- This shaft turns a wafer chuck and feeds it vacuum. Depths are measured down from the chuck's seating plane.
- Chuck: 28 bore, 2 deep; three M3 screws on a 20 circle; O-ring 6 x 1.5 round the central air hole.
- Bearing retainer: 29 opening from 3 to 4.5, then 24.
- Bearings 6803, bore 17 (0/-0.008): the upper at 6.5 to 11.5 is fixed; the lower at 21.5 to 26.5 must slide under a 30 N spring.
- Two PTFE lips run dry at 12.4 to 13 and 20 to 20.6. Vacuum enters between them at 16.5. The shaft goes in from above, through bearings and lips.
- Pulley: hub from 28.3 to 32.3, bore 12.03, with a 2.03 slot for a 2 mm drive pin; below it a nut M12 x 0.75, 3 high. The housing's floor is at 37.
- Loads: 0.18 N m, 40 N belt pull at 26, 120 rpm at most.
- Quantity: 300 a year.

The lips run dry at up to π x 17 x 2 = 107 mm/s, so their track decides the material: stainless 420, turned, induction-hardened to 50 HRC there and ground to Ra 0.2.

- **Seats:** only the upper 5.5 mm is a full 17, for the fixed bearing. Below that the shaft is 16.985, so the lower ring can follow its spring.
- **Air path:** a 3 mm bore, 18.5 deep, meets a 2 mm cross hole. That hole lies in a shallow cove, which keeps its edges off the upper lip as the shaft goes in.
- **Head:** 27.9 across, loose in the chuck's 28 bore so that it doesn't strain the chuck. Three M3 threads run through its 4 mm, and a 16 neck below gives the tap room to come out.
- **O-ring groove:** 1.15 deep, which squeezes the 1.5 cord by 23%.
- **Drive end:** 12 across, with a shoulder for the pulley's hub, a 1.98 hole that grips the pin, and the nut's thread.

The model, in CadQuery:

```python
"""Spindle. Its seal track and sliding seat are hardened to 50 HRC and plunge-ground to Ra 0.2. Origin: the axis, at the threaded end."""

import math
import cadquery as cq

drill_point = 118
press = 0.02  # a dowel's tight hole is reamed this much under
edge = 0.3  # broken edges
bearing_bore = 17  # the upper bearing's seat on the shaft is h5
bearing_w = 5
slide_d = bearing_bore - 0.015  # +-0.004 below that seat: the lower inner ring has 0.003 to 0.019 of play, and follows its spring
boss_z = 11
lip_t = 1.5
sleeve_h = 10
lower_bearing_z = boss_z + lip_t
sleeve_z = lower_bearing_z + bearing_w
upper_bearing_z = sleeve_z + sleeve_h
retainer_z = upper_bearing_z + bearing_w
slide_end_z = upper_bearing_z - 0.5
feed_z = sleeve_z + sleeve_h / 2
feed_d = 2
chuck_z = 35
chuck_pcd = 20
chuck_screw_angle = 60
vacuum_d = 3
spigot_d, spigot_h, shoulder_d, vacuum_depth = 28, 4, 19.5, 18.5
spigot_play = 0.1  # so that the lapped chuck is never strained
neck_d, neck_w = 16, 1.5  # room for the tap under the spigot
cove_r, cove_h = 4, 0.3  # keeps the cross hole's edges off the seal that passes them
chuck_groove_ds = (5.5, 9.5)
chuck_groove_h = 1.15
preload_t = 1
wave_t = 0.8
hub_top_z = lower_bearing_z - preload_t - wave_t
hub_bore = 12
hub_h = 4
hub_z = hub_top_z - hub_h
nut_h = 3
spindle_z = hub_z - nut_h
pin_d = 2
pin_z = 9


def turned(*profile):
    """Revolves a closed profile of (diameter, z) about z."""
    points = [(d / 2, z) for d, z in profile]
    return cq.Workplane("XZ").polyline(points).close().revolve(360, (0, 0, 0), (0, 1, 0))


def cross_hole(d, z, reach):
    return cq.Workplane("YZ", origin=(0, 0, z)).circle(d / 2).extrude(reach, both=True)


hub, shoulder, head = hub_top_z - spindle_z, retainer_z - spindle_z, chuck_z - spindle_z
top, spigot, seat = head + spigot_h, spigot_d - spigot_play, slide_end_z - spindle_z

body = turned(
    (0, 0), (hub_bore - 1, 0), (hub_bore, 0.5), (hub_bore, hub),
    (bearing_bore - 2 * edge, hub), (slide_d, hub + 2 * edge), (slide_d, seat), (bearing_bore, seat),
    (bearing_bore, shoulder), (shoulder_d, shoulder), (shoulder_d, head - neck_w),
    (neck_d, head - neck_w), (neck_d, head),
    (spigot, head), (spigot, top - edge), (spigot - 2 * edge, top), (0, top),
)

chuck_groove = (
    cq.Workplane("XY", origin=(0, 0, top))
    .circle(chuck_groove_ds[1] / 2)
    .circle(chuck_groove_ds[0] / 2)
    .extrude(-chuck_groove_h)
)

cove = (
    cq.Workplane("XZ")
    .moveTo(bearing_bore / 2 - cove_h + cove_r, feed_z - spindle_z)
    .circle(cove_r)
    .revolve(360, (0, 0, 0), (0, 1, 0))
)

vacuum_end = top - vacuum_depth
vacuum_tip = vacuum_d / 2 / math.tan(math.radians(drill_point / 2))
vacuum = turned((0, top), (vacuum_d, top), (vacuum_d, vacuum_end), (0, vacuum_end - vacuum_tip))

chuck_holes = (
    cq.Workplane("XY", origin=(0, 0, top))
    .polarArray(chuck_pcd / 2, chuck_screw_angle, 360, 3)
    .circle(3 / 2)
    .extrude(-spigot_h)
)

result = (
    body.cut(chuck_groove)
    .cut(cove)
    .cut(vacuum)
    .cut(chuck_holes)
    .cut(cross_hole(feed_d, feed_z - spindle_z, bearing_bore))
    .cut(cross_hole(pin_d - press, pin_z - spindle_z, hub_bore))
)
```
